- Stops a mixer's cup carrier from spinning while it orbits at up to 3,000 rpm.
- Datum: pivot axis, z = 0 on the plate that the pivot stands on; mm.
- Pivot: a fixed shoulder screw, 4 across and 10 long, with a 7 mm head on top.
- Carrier's pin: 28 away towards -x, 4.0 to 4.2 across, reaching down from z 14 to z 4.
- Motion: the pin moves between y 0 and y -4.5, and the carrier rocks 5° each way, once a turn.
- No rattle, and no lubricant.
- A counterweight sweeps a circle of radius 17.5 about x -28, y 23.75, at the same height. The pin comes within 23.75 of that centre.
- Load: a few newtons, from bearing drag and the tube.
- 8,000 pieces a year.

Joints that slide 50 times a second need play and then wear, so this link has none. Its eyes grip both pins and the web between them bends. The link swings through 9° every turn (4.5 mm over 28 mm), and at the carrier's end the rocking comes on top. That calls for an elastic material: TPU, injection moulded.

The web is 2.5 mm wide, to bend easily sideways, and 6 mm high, so that it doesn't sag. Fillets of 3 mm lead it into the eyes, where the bending is greatest.

The eyes are 8 mm across with 3.8 mm bores, 0.2 mm under the pivot, so they hold without play. At the nearest point the eye clears the counterweight by 23.75 − 4 − 17.5 = 2.2 mm.

The pivot's eye is extended downward to 10 mm, the full length of the shoulder, so the screw's head and the plate locate it in height.

The model, in CadQuery:

```python
"""Link. An elastic tether: its eyes grip the pivot and the carrier's pin without play, and its web bends between them.

Here z = 0 is the underside of the web, 4 mm above the plate that the pivot stands on.
"""

import math

import cadquery as cq

DRAFT = 1
LINK_L = 28
LINK_H = 6
LINK_WEB = 2.5
LINK_EYE = 8
LINK_BORE = 3.8
PIVOT_L = 10
FILLET = 3

# where the fillets between eye and web touch the web (x) and the eye (x, y)
eye_r = LINK_EYE / 2
web_y = LINK_WEB / 2
web_x = math.sqrt((eye_r + FILLET) ** 2 - (web_y + FILLET) ** 2)
eye_x = web_x * eye_r / (eye_r + FILLET)
eye_y = (web_y + FILLET) * eye_r / (eye_r + FILLET)

outline = (
    cq.Workplane("XY")
    .moveTo(-web_x, web_y)
    .lineTo(-LINK_L + web_x, web_y)
    .tangentArcPoint((-LINK_L + eye_x, eye_y), relative=False)
    .threePointArc((-LINK_L - eye_r, 0), (-LINK_L + eye_x, -eye_y))
    .tangentArcPoint((-LINK_L + web_x, -web_y), relative=False)
    .lineTo(-web_x, -web_y)
    .tangentArcPoint((-eye_x, -eye_y), relative=False)
    .threePointArc((eye_r, 0), (-eye_x, eye_y))
    .tangentArcPoint((-web_x, web_y), relative=False)
    .close()
)
pivot = cq.Workplane("XY").circle(LINK_EYE / 2).extrude(LINK_H - PIVOT_L, taper=DRAFT)

link = (
    outline.extrude(LINK_H, taper=DRAFT)
    .union(pivot)
    .faces(">Z")
    .workplane(origin=(0, 0, 0))
    .pushPoints([(0, 0), (-LINK_L, 0)])
    .hole(LINK_BORE)
)

result = link
```
